On a glass separating flask, a tapered PTFE plug is drawn into its barrel by a nut on the small end. The plug's shank is threaded M8×1, has two flats 7 mm apart and ends 13 mm beyond the barrel. Between barrel and nut lie a washer 14 mm across and 2 mm thick and an O-ring, 8 mm inside with 2 mm cord, squeezed to 1.7 mm. As the taper beds down, the nut must follow by up to 2.5 mm. It is set by hand, with an axial pull of up to about 50 N. Hexane, dichloromethane and detergent run over it. With six flasks in a machine, 900 are used a year.

Solvent rules out most plastics, and a metal thread would wear the PTFE shank, so the nut is PTFE too, turned and tapped from rod.

Washer and squeezed ring take 3.7 mm of the 13 mm shank. A nut 9 mm high uses nearly all of the rest, and the shank stands out by 0.3 mm. PTFE creeps, so this length matters. The flats leave about 68% of the thread: 50 N over half of that cylinder, 0.68 × π × 8 × 9 / 2 = 77 mm², is a shear of 0.65 MPa.

The diameter is 15 mm. It covers the O-ring, which is 12 mm across, and stands a little beyond the washer, so fingers can reach it. The bearing face is flat, with a 0.5 mm chamfer at its rim. The outer end has a 2 mm chamfer. The thread runs right through, so the nut can follow the plug as it beds down.

CAD program (CadQuery, mm):

```python
"""Stopcock nut."""

import cadquery as cq

KEY_SHANK = 8
NUT_D = 15
NUT_H = 9


def nut_profile():
    r = NUT_D / 2
    return [(KEY_SHANK / 2, 0), (r - 0.5, 0), (r, 0.5), (r, NUT_H - 2), (r - 2, NUT_H), (KEY_SHANK / 2, NUT_H)]


result = cq.Workplane("XZ").polyline(nut_profile()).close().revolve(360, (0, 0), (0, 1))
```
